A small quadcopter holds its height by a barometer chip on its flight board. Gusts from the propellers and sunlight on the chip upset the reading.

- The chip stands in a round window, 3.6 mm across, of a frame 7 mm square and 2 mm high that is already glued to the board.
- Cover the window, calm the gusts, and keep light off.
- Still let the slow change of air pressure through.
- Nothing may press on the chip.
- It is fitted by hand after soldering, and must stay on through hard landings.
- 100,000 a year, at next to no cost or mass.

Air has to pass slowly, so the cover is open-celled foam and not a solid cap. A dark piece 2 mm thick also keeps the light off.

It has the frame's outline, 7 mm square with corners of 1 mm radius. That leaves a glued border of (7 - 3.6) / 2 = 1.7 mm at the narrowest place round the window, and the foam spans the chip without touching it. The piece is flat, so it is die cut from foam sheet backed with double-sided tape. Unbroken tape would close the window to air, so the tape has a hole of 3.6 mm for the middle of each piece, punched before it is laid on the foam. Being square, the piece fits at any quarter turn.

CAD program (CadQuery, mm):

```python
"""Barometer foam."""

import cadquery as cq

BARO_FOAM = 7
BARO_FOAM_R = 1
BARO_FOAM_T = 2

result = (
    cq.Workplane("XY")
    .rect(BARO_FOAM, BARO_FOAM)
    .extrude(BARO_FOAM_T)
    .edges("|Z")
    .fillet(BARO_FOAM_R)
)
```
